This shaft crosses the frame of a six-wheeled robot and carries its suspension. On each side, a rocker and a caster arm swing on it by 5 degrees.

All positions are from the machine's middle plane, the same on both sides:

- Frame: two welded sheet walls, outer faces at 96 mm, holes 30.4 mm. It is powder-coated, about 0.08 mm thick, after the shaft is welded in.
- Rocker eye: 144.5 to 181.5 mm. Caster arm eye: 182.5 to 219.5 mm. A 1 mm washer goes between them and one outside. Both arms slide on from the side.
- Both eyes have polyamide bushes. Pressed in, their bores measure at least 21.97 mm; damp air takes off up to 0.035 mm. Their mouths have 0.7 mm chamfers.

Fully laden, the wheels push up with 570 N at 222.5 mm and 490 N at 203 mm. Sills add shocks. We build 400 robots a year.

Both arms hang outside the frame, so the shaft is a cantilever on each side. One bar right through lets the two bending moments balance in it, and spares the thin walls. I turn it from 30 mm S355, which welds well, to 452 mm overall.

At 144.2 mm it steps down to a journal. The moment there is 570 N x 78 mm plus 490 N x 59 mm, 73 N m, or 71 MPa. That leaves a good margin to the yield point for sills. At the frame wall the full bar sees about 47 MPa.

The journals are ground to 21.9 mm, so even swollen bushes keep 0.035 mm of play. That holds only for bare steel: a powder coat would bring the journals to 22.06 mm, and the eyes would not go on. So each end must be masked from the shoulder's face outward before the frame is coated. A ground 0.8 mm fillet eases the step, and the bush's chamfer clears it. The shoulder leaves the eyes 0.3 mm of end play, and a circlip in a 21 mm groove holds them.

The model, in CadQuery:

```python
"""Pivot shaft. One bar, welded through both walls of the tub. It takes the bogies' bending moments; a rocker and a caster arm slide onto each journal."""

import cadquery as cq

PIVOT_D = 22
PIVOT_PLAY = 0.1
ROCKER_X = 160
SLEEVE_IN = 14
SLEEVE_OUT = 20
BUSH_FLANGE = 1.5
CLIP_T = 1.2
CLIP_GROOVE = (21, 1.5)
SHIM, END_PLAY, PIVOT_BAR = 1, 0.3, 30
PIVOT_FILLET = 0.8  # ground at the root of each journal; the bush's chamfer clears it
SHOULDER_X = ROCKER_X - SLEEVE_IN - BUSH_FLANGE - END_PLAY
ARM_X = ROCKER_X + SLEEVE_OUT + 2 * BUSH_FLANGE + SHIM + SLEEVE_IN  # outer face of the caster arm
CLIP_X = ARM_X + SLEEVE_OUT + BUSH_FLANGE + SHIM
SHAFT_END = CLIP_X + 5.5

GROOVE_END = CLIP_X + CLIP_T + 0.05

r, root, start = (PIVOT_D - PIVOT_PLAY) / 2, CLIP_GROOVE[0] / 2, GROOVE_END - CLIP_GROOVE[1]
shaft = (
    cq.Workplane("XZ")
    .moveTo(0, 0)
    .lineTo(PIVOT_BAR / 2, 0)
    .lineTo(PIVOT_BAR / 2, SHOULDER_X - 0.5)
    .lineTo(PIVOT_BAR / 2 - 0.5, SHOULDER_X)
    .lineTo(r + PIVOT_FILLET, SHOULDER_X)
    .tangentArcPoint((-PIVOT_FILLET, PIVOT_FILLET))
    .lineTo(r, start)
    .lineTo(root, start)
    .lineTo(root, GROOVE_END)
    .lineTo(r, GROOVE_END)
    .lineTo(r, SHAFT_END - 1)
    .lineTo(r - 1, SHAFT_END)
    .lineTo(0, SHAFT_END)
    .close()
    .revolve(360, (0, 0), (0, 1))
    .mirror("XY", union=True)
)

result = shaft
```
